- Carries one corner of a robot arm's steel pedestal and ties it to a flat steel floor plate.
- Datum: the robot's upright axis, with x and y square to the pedestal's walls.
- Two walls of S235, 10 thick, meet above it with outer faces at x = 185 and y = 185. Each wall's leg begins at 163.
- Two braces, also 10 thick, run on outward in line with the walls, as far as 276.
- An M12 stud rises from the floor plate at x = y = 228, with a washer 24 across.
- Worst load: 6.5 kN of pull at the stud when the arm hits the end of its travel at full speed.
- Indoors, with dust and oil mist.
- 1,200 a year.

The walls and braces above this part are S235 plate and have to be joined to it for good, so it is S235 too, laser-cut, welded on and painted with the pedestal.

It is a 115 mm square. That takes it from 163, flush with the start of the legs, to 278, just past the braces.

The stud stands 43 mm from each brace. If one brace line took the whole pull, a 10 mm plate would see 6,500 × 43 / (115 × 10² / 6) = 146 N/mm², under the yield of 235. So 10 mm is enough, and it is the same sheet as the walls.

The hole is 14 mm, 7.5 off the middle both ways, and leaves 1 mm round the stud for the weldment's errors. The corners have a 3 mm radius and the cut edges are tumbled, because hands and shoes meet them.

The model, in FreeCAD:

```python
"""Foot. The origin is the middle of its underside, which stands at x = y = 220.5 from the robot's upright axis."""

import FreeCAD as App
import Part
from FreeCAD import Vector

CLEARANCE = {3: 3.4, 4: 4.5, 5: 5.5, 6: 6.6, 8: 9.0, 10: 11.0, 12: 14.0, 16: 18.0}
PLATE_T = 10
FOOT_W = 115
FOOT_SPAN = 556
STUD_SPAN = 456
STUD_AT = STUD_SPAN / 2 - (FOOT_SPAN - FOOT_W) / 2

foot = Part.makeBox(FOOT_W, FOOT_W, PLATE_T, Vector(-FOOT_W / 2, -FOOT_W / 2, 0))
corners = [e for e in foot.Edges if abs(e.CenterOfMass.z - PLATE_T / 2) < 0.01]
foot = foot.makeFillet(3, corners)
foot = foot.cut(Part.makeCylinder(CLEARANCE[12] / 2, PLATE_T + 2, Vector(STUD_AT, STUD_AT, -1)))

result = foot
Part.show(result)
```
